Behind the front face of a small gripper, a steel yoke shuttles at 250 mm/s in an open slot. A guard must cover the middle of that slot. Datum: centre of the front face; mm.
- The slot is 16 high and runs the full width.
- The housing has a recess for the guard, 24 wide × 22 high, corners R4.5, 1.2 deep. It leaves a ledge above and below the slot.
- A second recess, 10 wide with round ends, runs up and down through the centre. Its end radii are centred 13 above and below, and it is 2.5 deep.
- M3 countersunk screws, heads 6.72 across, go in at those two centres.
- The yoke comes to 3.7 behind the face, or 2.3 if it overruns.
- Nothing may stand out of the face.
- Dry indoor use; 1,000 pieces a year.

The guard carries no working load, only knocks, so a thin moulding in glass-filled polyamide does. Its shape draws from a plain two-plate mould without slides, which keeps the tool small for this volume.

The plate is 1.2 mm thick and lies flush on the ledges. That leaves 2.5 mm to the yoke, and 1.1 mm if the yoke overruns. It is 0.2 mm smaller than its recess all round, and its edges have 1° of draft.

Two round-ended ears reach the screws. A countersunk M3 head needs about 1.9 mm of depth, more than the plate has. So a conical boss behind each hole follows the head down to the floor of the deeper recess, 2.5 mm below the face. The screw then clamps plastic against metal and does not pull through a thin ear. The bosses taper from 8.4 to 5.8 mm, so they also leave the mould freely.

The part in build123d (millimetres):

```python
"""Front guard. Its face is z = 0, and it reaches into the body along +z."""

from build123d import *

M3_CLEAR = 3.4
GUARD_W, GUARD_H, GUARD_R, GUARD_T = 24, 22, 4.5, 1.2  # its recess, whose ledges carry it above and below the slot
GUARD_PLAY, GUARD_DRAFT = 0.2, 1
EAR_W, EAR_T, EAR_Z, BOSS_D = 10, 2.5, 13, 8.4
GUARD_HEAD = 6.72
SIDES = (1, -1)
UP = (Align.CENTER, Align.CENTER, Align.MIN)

with BuildPart() as guard:
    with BuildSketch():
        RectangleRounded(GUARD_W - 2 * GUARD_PLAY, GUARD_H - 2 * GUARD_PLAY, GUARD_R - GUARD_PLAY)
    extrude(amount=GUARD_T, taper=GUARD_DRAFT)
    with BuildSketch():
        SlotCenterToCenter(2 * EAR_Z, EAR_W - 2 * GUARD_PLAY, rotation=90)
    extrude(amount=GUARD_T, taper=GUARD_DRAFT)
    with Locations(*[(0, side * EAR_Z, GUARD_T) for side in SIDES]):  # the wall follows the screws' heads down to the body
        Cone(BOSS_D / 2, BOSS_D / 2 - (EAR_T - GUARD_T), EAR_T - GUARD_T, align=UP)
    with Locations(Plane.YX):
        with Locations(*[(side * EAR_Z, 0) for side in SIDES]):
            CounterSinkHole(M3_CLEAR / 2, GUARD_HEAD / 2, counter_sink_angle=90)

result = guard.part
```
